The pillar of a floor-standing jib crane is welded upright on a square base plate. This stiffener ties the pillar's foot to the plate. Sizes are from the pillar's face and the plate's top.
- Pillar: 120 mm square with 12 mm corner radii, in the middle of a 420 mm plate.
- Two stiffeners stand on each face, their mid-planes 42 mm either side of the face's middle.
- M16 anchor nuts sit 115 mm out from the face, one on its middle line and one 175 mm to each side. A socket must reach them.
- The pillar's own weld runs round its foot, with a leg of up to 8 mm.
- The pillar bends with up to 3.8 kNm in any direction; allow 16 kN along the pillar's face for each stiffener.
- 800 a year.

A flat plate does this job, so I cut it by laser from 10 mm S235, which welds readily to pillar and base. It runs 140 mm along the plate, 10 mm short of the edge, and 170 mm up the pillar.

The inner corner is cut off by 12 mm to clear the pillar's weld. That leaves 158 mm of upright edge, and 16 kN over 158 × 10 mm is 10 MPa of shear.

The outer edge slopes, because the bending falls away toward the toe. The toe stays 20 mm high and the top 40 mm wide, so that the welds end on solid metal. At 10 mm thick the outer side lies 47 mm from the face's middle, just inside the pillar's flat, which ends at 48 mm. The pair leaves 74 mm between them for the socket. Tumbling takes the sharp edges off before paint.

The part in CadQuery (millimetres):

```python
"""Foot gusset."""

import cadquery as cq

GUSSET_H = 170
GUSSET_L = 140
GUSSET_TOP = 40
GUSSET_TOE = 20
GUSSET_T = 10
SNIPE = 12

gusset = (
    cq.Workplane("XY")
    .polyline([(0, SNIPE), (SNIPE, 0), (GUSSET_L, 0), (GUSSET_L, GUSSET_TOE), (GUSSET_TOP, GUSSET_H), (0, GUSSET_H)])
    .close()
    .extrude(GUSSET_T)
)

result = gusset
```
